Eight times in each toilet frame, a 22 mm tube slides inside a 26 mm one with a 22.8 mm bore, and the outer tube's cut end needs a part that covers its edge and guides the inner tube without rattle. The inner tube measures 22.03 mm anodised or 22.16 mm coated and can push sideways with about 460 N; the outer one measures 26.0 to 26.16 mm. Measured from the cut end, a clip begins as little as 15.5 mm along the outer tube, and at some joints a weld comes within 5 mm beyond the end. One design must serve all 160,000 places a year, stay on when the tube is pulled out, and stand bathroom cleaners.

Polypropylene slides well on metal, shrugs off cleaners and moulds cheaply, so one mould serves every joint. The collar is a cap with a hole: a 15 mm skirt grips the outside of the tube, ending 0.5 mm short of the clip, and a 3 mm lip stands in over the cut edge.

The lip's bore is 22.3 mm, which gives 0.14 mm of play on a coated tube and 0.27 mm on an anodised one. Both its edges are chamfered 0.5 mm to lead the tube in, which leaves a 2 mm land. At 460 N that carries 460 / (22 × 2) = 10 MPa.

The tube's diameter varies with its coat, so the grip should not hang on one exact bore. Sixteen small V ribs stand in to 25.5 mm at the root and crush to suit. Their last 2 mm ramps away at the open rim, so the collar starts straight.

CAD program (FreeCAD, mm):

```python
"""Collar. The outer tube's end seats on the lip at z = 0; the lip stands in over its cut edge and guides the inner tube."""

import FreeCAD as App
import Part
from FreeCAD import Vector
from math import radians, tan

TUBE_D = 26
COLLAR_D, COLLAR_H, NOSE_D, NOSE_H = 29.5, 18, 26.5, 3.5
LIP_BORE, LIP_T, LEAD_IN = 22.3, 3, 0.5  # the bush in which a 22.03 anodised leg or 22.16 coated spigot runs
SEAT_TIGHT = 0.1
RIBS, RIB_R, CRUSH, RAMP_H = 16, 0.8, 0.25, 2
DRAFT, SEAT_DRAFT, RIB_DRAFT = 1, 0.5, 0.75


def square(r, z):
    """Square wire at height z, its corners at r on the X and Y axes."""
    return Part.makePolygon([
        Vector(r, 0, z), Vector(0, r, z), Vector(-r, 0, z), Vector(0, -r, z), Vector(r, 0, z),
    ])


def crush_ribs(radius, length, side):
    """Ribs from z = 0 on a seat of that radius: down a shank for side 1, up a bore for -1."""
    rib = Part.makeLoft([
        square(RIB_R, 0),
        square(RIB_R - (length - RAMP_H) * tan(radians(RIB_DRAFT)), -side * (length - RAMP_H)),
        square(RIB_R / 4, -side * length),
    ], True, True)
    rib = rib.translated(Vector(radius + side * (CRUSH - RIB_R), 0, 0))
    return [rib.rotated(Vector(0, 0, 0), Vector(0, 0, 1), i * 360 / RIBS) for i in range(RIBS)]


rim, seat = COLLAR_H - LIP_T, (TUBE_D - SEAT_TIGHT) / 2
corners = [
    Vector(LIP_BORE / 2, 0, -LIP_T),
    Vector(NOSE_D / 2, 0, -LIP_T),
    Vector(COLLAR_D / 2 - (COLLAR_H - NOSE_H) * tan(radians(DRAFT)), 0, NOSE_H - LIP_T),
    Vector(COLLAR_D / 2, 0, rim),
    Vector(seat + rim * tan(radians(SEAT_DRAFT)), 0, rim),
    Vector(seat, 0, 0),
    Vector(LIP_BORE / 2 + LIP_T * tan(radians(SEAT_DRAFT)), 0, 0),
]
points = []
for i, corner in enumerate(corners):
    if i in (0, 4, 6):  # both ends of the lip's bore and the seat's mouth
        for neighbour in (corners[i - 1], corners[(i + 1) % len(corners)]):
            points.append(corner + (neighbour - corner).normalize() * LEAD_IN)
    else:
        points.append(corner)
section = Part.Face(Part.makePolygon(points + points[:1]))

collar = section.revolve(Vector(0, 0, 0), Vector(0, 0, 1), 360)
collar = collar.multiFuse(crush_ribs(TUBE_D / 2, rim, -1)).removeSplitter()

result = collar
Part.show(result)
```
